- Gives a therapist's hand a soft, non-slip hold on a backpack handle.
- The handle is painted nylon, 30 mm square with 11 mm corner radii. Its upright part is straight for 83 mm between two bends.
- The handle is already fixed at both ends when this part goes on, so nothing can be slid over it.
- A hand may pull with up to 191 N along the upright.
- Wiped with disinfectant, used indoors.
- 100 a year.

A moulded sleeve can't be slid over the fixed handle, and would need a tool. I cut a flat rubber strip instead, bend it round the handle and glue it there.

The strip is 3 mm thick, which brings the grip to 36 mm across, still easy to close a hand on. At 82 mm wide it stays on the straight part, where it doesn't have to stretch round a bend. Its length is measured at mid-thickness: a 33 mm square with 12.5 mm corners is 110.5 mm round, less a 0.4 mm gap where the ends meet. That gap lies in the middle of a flat side, away from the corners, where the bent rubber pulls hardest on the glue.

The glued area is about 8,300 mm², so 191 N loads it with only 0.02 MPa.

CAD program (FreeCAD, mm):

```python
"""Grip. A pad, strap or shell: cut flat, then bent. One whose outline has steep flanks is trimmed out of the bent sheet.
The handle's upright is centred on the Z axis, and the grip reaches from z = 328 to z = 410."""

import FreeCAD as App
import Part
from FreeCAD import Vector

SEAM = 0.4
HANDLE_SECTION = 30
HANDLE_R = 11
GRIP_T = 3
GRIP_Z = 328
GRIP_HEIGHT = 82


def rounded_bar(width, radius):
    """A square bar on the Z axis with rounded upright edges, as high as the grip."""
    bar = Part.makeBox(width, width, GRIP_HEIGHT, Vector(-width / 2, -width / 2, GRIP_Z))
    return bar.makeFillet(radius, [e for e in bar.Edges if e.BoundBox.ZLength > GRIP_HEIGHT / 2])


GRIP_HALF = (HANDLE_SECTION + GRIP_T) / 2

outside = rounded_bar(HANDLE_SECTION + 2 * GRIP_T, HANDLE_R + GRIP_T)
inside = rounded_bar(HANDLE_SECTION, HANDLE_R)

# The two ends of the strap meet at a narrow seam in the middle of the -Y side
seam = Part.makeBox(SEAM, 2 * GRIP_T, GRIP_HEIGHT + 2, Vector(-SEAM / 2, -GRIP_HALF - GRIP_T, GRIP_Z - 1))

result = outside.cut(inside).cut(seam)
Part.show(result)
```
